- Carries the clamping force of a tool post from its nut down to the body, past a cam and hub that must stay free to turn. Heights count from the body's underside, which lies on the lathe slide.
- Body: M20 × 1 through a floor 15 mm thick, with a 20.5 mm countersink at the top. Nothing may press on the slide through this hole.
- Cam bore 25.5 mm; hub bore 25 mm above it. The hub has a 30 mm recess with its floor at 91 and its top at 95. Cam and hub need 0.1 to 0.5 mm of float, without hand fitting; lengths hold ±0.05 mm.
- Nut: flat face 37.5 mm across with a 17.5 mm countersink. It must clear the hub.
- Stud 16 mm through the middle.
- Load 37 kN. Tightened with 40 N m, reached only from above.
- 3,000 a year.

The tube has to fit between a 16 mm stud and a 25 mm bore. At 24.9 by 16.5 mm it has 273 mm², so 37 kN gives 135 MPa, which toughened 42CrMo4 carries easily. It is turned and drilled in one chucking.

A shoulder at height 15 sits on the body's floor, so the M20 thread only holds the sleeve down and carries none of the nut's load. A relief beside the shoulder lets it seat fully. The lower end stops 1 mm above the slide.

The collar is 29 mm across. Its underside at 91.3 leaves 0.3 mm of float, and three lengths at ±0.05 mm keep that between 0.15 and 0.45 mm before the nut is tightened. Its top at 95.8 holds the nut 0.8 mm clear of the hub. Slots 4 mm wide and 3 mm deep take a pin spanner from above; their edges are chamfered so that the nut slides over them.

CAD program (FreeCAD, mm):

```python
"""Sleeve."""

import FreeCAD as App
import Part
from FreeCAD import Vector

FLOOR_Z = 15
SLEEVE_THREAD = 20
SLEEVE_PITCH = 1
HUB_Z, HUB_H = 70.5, 24.5
HUB_RECESS_DEPTH = 4
SLEEVE_D, SLEEVE_BORE_D, SLEEVE_END_Z = 24.9, 16.5, 1
COLLAR_D, COLLAR_T, COLLAR_EDGE = 29, 4.5, 0.3
END_FLOAT = 0.3  # of cam and hub; the tight nut takes 0.05 of it
DRIVE_W, DRIVE_L, DRIVE_DEPTH = 4, 26, 3  # slots for a pin spanner
COLLAR_Z = HUB_Z + HUB_H - HUB_RECESS_DEPTH + END_FLOAT
RELIEF_LONG, RELIEF_UNDER = 1.6, 1.4
NUT_Z = COLLAR_Z + COLLAR_T


def relief_l(pitch):
    return RELIEF_LONG * pitch


def relief_d(thread, pitch):
    return thread - RELIEF_UNDER * pitch


def stub(thread, pitch, shoulder, end):
    """(r, z) of a threaded end, from its shoulder to its tip: relief, thread, lead-in."""
    way = 1 if end > shoulder else -1
    r, neck, start = thread / 2, relief_d(thread, pitch) / 2, shoulder + way * relief_l(pitch)
    return [(neck, shoulder), (neck, start), (r, start), (r, end - way * (r - neck)), (neck, end)]


def slot_overall(length, width, z):
    """Face of a slot with round ends, along x and centred on the z axis."""
    r = width / 2
    x = length / 2 - r
    return Part.Face(Part.Wire([
        Part.makeLine(Vector(-x, -r, z), Vector(x, -r, z)),
        Part.Arc(Vector(x, -r, z), Vector(x + r, 0, z), Vector(x, r, z)).toShape(),
        Part.makeLine(Vector(x, r, z), Vector(-x, r, z)),
        Part.Arc(Vector(-x, r, z), Vector(-x - r, 0, z), Vector(-x, -r, z)).toShape(),
    ]))


profile = [(SLEEVE_BORE_D / 2, NUT_Z), (COLLAR_D / 2, NUT_Z), (COLLAR_D / 2, COLLAR_Z),
           (SLEEVE_D / 2, COLLAR_Z), (SLEEVE_D / 2, FLOOR_Z),
           *stub(SLEEVE_THREAD, SLEEVE_PITCH, FLOOR_Z, SLEEVE_END_Z),
           (SLEEVE_BORE_D / 2, SLEEVE_END_Z)]
points = [Vector(r, 0, z) for r, z in profile]
sleeve = Part.Face(Part.makePolygon(points + points[:1])).revolve(Vector(0, 0, 0), Vector(0, 0, 1), 360)

slot = slot_overall(DRIVE_L, DRIVE_W, NUT_Z).extrude(Vector(0, 0, -DRIVE_DEPTH))
sleeve = sleeve.cut(slot)

top = max(sleeve.Faces, key=lambda f: f.CenterOfMass.z)
sleeve = sleeve.makeChamfer(COLLAR_EDGE, top.Edges)

result = sleeve
Part.show(result)
```
